Design the guard over the water outlet at the tail of a pool robot. A 12 mm test finger must not get through, yet 16 m³/h has to leave from a round duct of 81 mm bore.

x runs toward the tail, z up from the floor, y from the middle.

- The tail wall, with a little clearance, is at x = 343.7 from z = 108 to 196, then leans to x = 339.2 at z = 228. The jet reaches your part centred near z = 171.
- The outlet's side edges are at y = ±42.2 at z = 122. The wall leans a little, and is 3 thick there, from x = 339.5 to 342.5.
- A screw boss of the hull ends at x = 346, y = 0, z = 221, with a 3.3 pilot.
- The duct has an ear each side on the wall, to |y| = 56, z = 140 to 188, x = 346. Your part holds them there.
- Two rollers, 24 across and 14 wide, turn on 4 × 20 pins at x = 374, z = 183, y = ±70.

Stood on its tail, the robot puts 48 N on each roller. Yearly need: 30,000.

Finger safety and flow pull against each other, so the slots are narrow and the bars thin. Slots 8 mm wide with 3 mm bars stop a 12 mm finger. The 28 slots open about 40 cm², against 52 cm² in the duct, so the jet speeds up from 0.86 to 1.1 m/s.

The grille is a hollow cap, 172 mm wide, with 2.5 mm walls. Polypropylene suits chlorinated water, and it bends enough for snap catches. Two catches low down, with barbs 1.3 mm high, snap 1.1 mm behind the outlet's edges. One screw at the top then holds it. Its seat is only 0.7 mm deep at the middle, so the 3.5 mm head stands 2.8 mm out of the sloping face.

Ribs inside make a pocket round each ear of the duct and keep it on the wall.

Each roller turns between two cheeks, 3.2 mm thick at the cap and 2.9 mm at the pin, which stand straight back from the cap. The 48 N therefore runs along them and hardly bends them. The pins are pressed into 3.96 mm holes, which a slide on each side of the mould forms.

The model, in CadQuery:

```python
"""Outlet grille."""

import math
import cadquery as cq

SIDES = (-1, 1)
WALL = 3.0
DRAFT = 0.8
LEAN = math.tan(math.radians(DRAFT))
BODY_SCREW = (4.2, 3.3, 4.6, 8.6)
SEAM_BACK = [(103, 100), (140, 121), (190, 151), (233, 170), (280, 179), (365, 180)]
TAIL_X = 343.5
OUTLET = (45.2, 111.5, 214)  # half width at the seam, bottom, top
GRILLE_SCREW_Z, GRILLE_SEAT_X, GRILLE_SEAT_THICKNESS = 221, 346, 3.6
GRILLE_FRONT = [(343.7, 108), (343.7, 196), (339.2, 228)]
GRILLE_FACE = [(348.4, 227.5), (357.5, 199), (361, 165), (355, 108.5)]
GRILLE_HALF_WIDTH, GRILLE_WALL = 86, 2.5
GRILLE_MIDDLE_Z, GRILLE_SLOT, GRILLE_BAR, GRILLE_COLUMNS = 171, (8, 19), 3, (44, 42, 37, 22)  # slot: width, height; each column's half height
TAIL_ROLLER = (374, 183)
TAIL_ROLLER_Y = 70
TAIL_ROLLER_WIDTH = 14
TAIL_PIN_D = 4
GRILLE_LUG_Z, GRILLE_BARB, GUIDE_EAR = 122, 1.3, (346, 56, 140, 188)  # ear: back, reach, bottom, top


def moved_in(points, by):
    """A closed polygon with every side moved inward. Corner radii follow."""
    flat = [cq.Vector(p[0], p[1]) for p in points]
    hand = math.copysign(1, sum(a.x * b.y - a.y * b.x for a, b in zip(flat, flat[1:] + flat[:1])))
    out = []
    for k, p in enumerate(flat):
        a, b = (p - flat[k - 1]).normalized(), (flat[(k + 1) % len(flat)] - p).normalized()
        q = p + cq.Vector(-a.y - b.y, a.x + b.x) * (hand * by / (1 + a.dot(b)))
        radius = points[k][2] if len(points[k]) > 2 else 0
        out.append((q.x, q.y, radius and max(radius - by * hand * math.copysign(1, a.cross(b).z), 0.4)))
    return out


def outline(workplane, points, inset=0.0):
    """A closed wire through (u, v) or (u, v, corner radius)."""
    points = moved_in(points, inset)
    flat = [cq.Vector(p[0], p[1]) for p in points]
    for k, p in enumerate(flat):
        a, b, radius = (flat[k - 1] - p).normalized(), (flat[(k + 1) % len(flat)] - p).normalized(), points[k][2]
        half = math.acos(max(-1, a.dot(b))) / 2
        start, end = p + a * (radius / math.tan(half)), p + b * (radius / math.tan(half))
        workplane = workplane.lineTo(start.x, start.y) if k else workplane.moveTo(start.x, start.y)
        if radius:
            middle = p + (a + b).normalized() * (radius / math.sin(half) - radius)
            workplane = workplane.threePointArc((middle.x, middle.y), (end.x, end.y))
    return workplane.close()


def prism(points, start, end, inset=0.0, draft=0.0, plane="XY"):
    """An outline drawn out from start to end along the plane's normal, narrowing by the draft in degrees."""
    first = outline(cq.Workplane(plane).workplane(offset=start), points, inset)
    if not draft:
        return first.extrude(end - start)
    narrowing = abs(end - start) * math.tan(math.radians(draft))
    return outline(first.workplane(offset=end - start), points, inset + narrowing).loft(ruled=True)


def side_prism(points, half_width=200):
    return prism(points, -half_width, half_width, plane="XZ")


def oblong(u0, u1, v0, v1, radius=0):
    return [(u0, v0, radius), (u1, v0, radius), (u1, v1, radius), (u0, v1, radius)]


def screw_recess(d, start, end):
    """A round recess about the screw, d across at its start, widening by 1 degree toward its end."""
    tip = d / 2 + (end - start) * math.tan(math.radians(1))
    return cq.Workplane(obj=cq.Solid.makeCone(d / 2, tip, end - start, cq.Vector(start, 0, GRILLE_SCREW_Z), cq.Vector(1, 0, 0)))


def outlet_half_width(z):
    return OUTLET[0] - abs(z - SEAM_BACK[-1][1]) * math.tan(math.radians(3))


GRILLE_LUG_Y = outlet_half_width(GRILLE_LUG_Z) - 0.2


def grille_body(w):
    face = [(x - w * 1.04, z) for x, z in GRILLE_FACE]
    side = side_prism([(330, 235), (face[0][0] - 2.7, 235), (*face[1], 40), (*face[2], 50), (face[3][0] - 0.8, 100), (330, 100)])
    front = oblong(-GRILLE_HALF_WIDTH, GRILLE_HALF_WIDTH, GRILLE_FRONT[0][1], GRILLE_FRONT[-1][1] + 0.5, 14)
    return side.intersect(prism(front, 335 - w, 380, w, 2, "YZ"))


def roller_fork():
    """Two cheeks for a tail roller."""
    (x, z), r = TAIL_ROLLER, 9.5
    cheek = side_prism([(350, z + 19), (x + r, z + r - 1, r - 1), (x + r, z - r + 0.4, r - 1), (350, z - r - 0.2)])
    return [
        cheek.intersect(prism(oblong(y - 1.7, y + 1.7, 160, 220), 350, 390, draft=0.55, plane="YZ"))
        for y in (TAIL_ROLLER_Y + way * (TAIL_ROLLER_WIDTH / 2 + 1.9) for way in SIDES)
    ]


def grille_lug():
    """A catch that snaps behind the edge of the outlet."""
    catch, y = TAIL_X - WALL - LEAN * (195 - GRILLE_LUG_Z) - 0.3, GRILLE_LUG_Y
    plan = [(364, y - 2.3), (364, y + GRILLE_BARB + 0.3), (GRILLE_FRONT[0][0], y + GRILLE_BARB + 0.05), (GRILLE_FRONT[0][0], y), (catch, y), (catch, y + GRILLE_BARB), (catch - 1, y + GRILLE_BARB), (catch - 5, y - 0.8), (catch - 5, y - 2)]
    height = oblong(-60, 60, GRILLE_LUG_Z - 3.4, GRILLE_LUG_Z + 3.4)
    return prism(plan, 100, 140).intersect(prism(height, 365, 330, draft=0.55, plane="YZ"))


def grille_slots():
    """A lattice that is too fine for a finger."""
    (width, height), edge = GRILLE_SLOT, GRILLE_BAR / 2
    for k, tall in enumerate(GRILLE_COLUMNS):
        y = edge + k * (width + GRILLE_BAR)
        for low, high in ((edge, edge + height), (3 * edge + height, tall)):
            if high - low > width:
                yield (
                    cq.Workplane("YZ", origin=(340, 0, GRILLE_MIDDLE_Z))
                    .rarray(2 * y + width, low + high, 2, 2)
                    .rect(width, high - low)
                    .extrude(35)
                    .edges("|X")
                    .fillet(2)
                )


def rib(y0, y1, z0, z1, foot):
    return prism(oblong(y0, y1, z0, z1), foot, 370, draft=-0.55, plane="YZ")


back, reach, low, high = GUIDE_EAR
ear_z, fence = (low + high) / 2 + 0.15, (high - low) / 2 + 0.9
pocket = [
    rib(47, reach + 1.9, ear_z + fence, ear_z + fence + 1.3, 343.7),
    rib(47, reach + 1.9, ear_z - fence - 1.3, ear_z - fence, 343.7),
    rib(reach + 0.35, reach + 1.9, ear_z - fence - 1, ear_z + fence + 1, 343.7),
    rib(50, 51.3, ear_z - fence - 1, ear_z + fence + 1, back + 0.05),
]

# the inside, less the ribs and the screw seat that stand in it
hollow = grille_body(GRILLE_WALL).cut(screw_recess(11, GRILLE_SEAT_X, 356))
for wall in pocket:
    hollow = hollow.cut(wall).cut(wall.mirror("XZ"))

grille = grille_body(0)
for cheek in roller_fork():
    grille = grille.union(cheek).union(cheek.mirror("XZ"))
grille = grille.cut(hollow)
grille = grille.cut(side_prism([(320, 100), (GRILLE_FRONT[0][0], 100), GRILLE_FRONT[1], (GRILLE_FRONT[2][0] - 0.6, 232), (320, 232)]))

lug_room = grille_body(1).union(
    cq.Workplane("XY", origin=(320, 0, 112)).box(25, 120, 23, centered=(False, True, False))
)
lug = grille_lug().intersect(lug_room)
grille = grille.union(lug).union(lug.mirror("XZ"))

for slots in grille_slots():
    grille = grille.cut(slots)

screw_hole = cq.Workplane("YZ", origin=(340, 0, GRILLE_SCREW_Z)).circle(BODY_SCREW[2] / 2).extrude(20)
grille = grille.cut(screw_hole).cut(screw_recess(8.8, GRILLE_SEAT_X + GRILLE_SEAT_THICKNESS, 360))

pin = (
    cq.Workplane("XZ", origin=(TAIL_ROLLER[0], -50, TAIL_ROLLER[1]))
    .circle((TAIL_PIN_D - 0.04) / 2)
    .extrude(40)
)
grille = grille.cut(pin).cut(pin.mirror("XZ"))

result = grille
```
